In a glue valve a polished 4 mm spool slides through two seals, one below and one above the glue chamber. The same seal serves both places.

Heights count from the floor of the seal's seat, which faces the glue.

- Seat: bored 8 mm; a 5 mm glue channel opens in its floor.
- The next valve body's pilot closes the seat at 2.5 mm.
- An O-ring of 6.2 × 1 mm goes in the seat with the seal. It must seal the seal's outside and press it onto the spool.
- The spool enters from the pilot's side. At the lower seal it leaves and re-enters at every shot.
- Stroke 3 mm, two shots a second, glue at up to 0.6 MPa.
- Glue must neither swell the seal nor stick to it.
- 600 a year.

PTFE suits a seal that glue must not grip or swell, but it creeps and has little spring of its own. The O-ring supplies the spring.

The seal is turned from rod. A flange 8 mm across fills the seat beside the pilot. From it a 6.4 mm sleeve, 1.7 mm long, reaches to the seat's floor. The gap round the sleeve is (8 − 6.4)/2 = 0.8 mm, so the 1 mm cord is squeezed by 0.2 mm. It seals the seat and presses the sleeve inward.

The bore is 3.95 mm, 0.05 mm tight on the spool, and straight for 1.8 mm. At the flange end it opens in a cone 0.7 mm long, which leads the returning spool in.

The sleeve's tip has a 20 degree lead-in, also 0.7 mm long. It starts at about 5.9 mm, smaller than the ring's bore, and its edges are rounded so that it does not cut the ring.

CAD program (OpenSCAD, mm):

```openscad
// Lip seal. It is tight on the spool; an O-ring round its sleeve keeps it so, and seals it in its seat. The sleeve enters the greased ring on a rounded cone.

$fn = 96;

SEAL = [8, 2.5];
SEAL_CONE = 0.7;
SEAL_BORE = 3.95;
SEAL_SLEEVE = [6.4, 1.7];
SLEEVE_LEAD = 0.7;
SLEEVE_ANGLE = 20;
SLEEVE_ROUNDS = [0.15, 1];
SLEEVE = [
    each arc([SEAL_SLEEVE[0] / 2 - SLEEVE_LEAD * tan(SLEEVE_ANGLE)
                  - SLEEVE_ROUNDS[0] * tan((90 - SLEEVE_ANGLE) / 2),
              SLEEVE_ROUNDS[0]],
             SLEEVE_ROUNDS[0], -90, -SLEEVE_ANGLE),
    each arc([SEAL_SLEEVE[0] / 2 - SLEEVE_ROUNDS[1],
              SLEEVE_LEAD + SLEEVE_ROUNDS[1] * tan(SLEEVE_ANGLE / 2)],
             SLEEVE_ROUNDS[1], -SLEEVE_ANGLE, 0),
    [SEAL_SLEEVE[0] / 2, SEAL_SLEEVE[1]],
    [SEAL[0] / 2, SEAL_SLEEVE[1]]
];

// Points on an arc about c, from angle a to angle b.
function arc(c, r, a, b, steps = 12) =
    [for (i = [0 : steps]) let (t = a + (b - a) * i / steps) c + r * [cos(t), sin(t)]];

rotate_extrude()
    polygon([
        [SEAL_BORE / 2, 0],
        each SLEEVE,
        [SEAL[0] / 2, SEAL[1]],
        [SEAL_BORE / 2 + SEAL_CONE, SEAL[1]],
        [SEAL_BORE / 2, SEAL[1] - SEAL_CONE]
    ]);
```
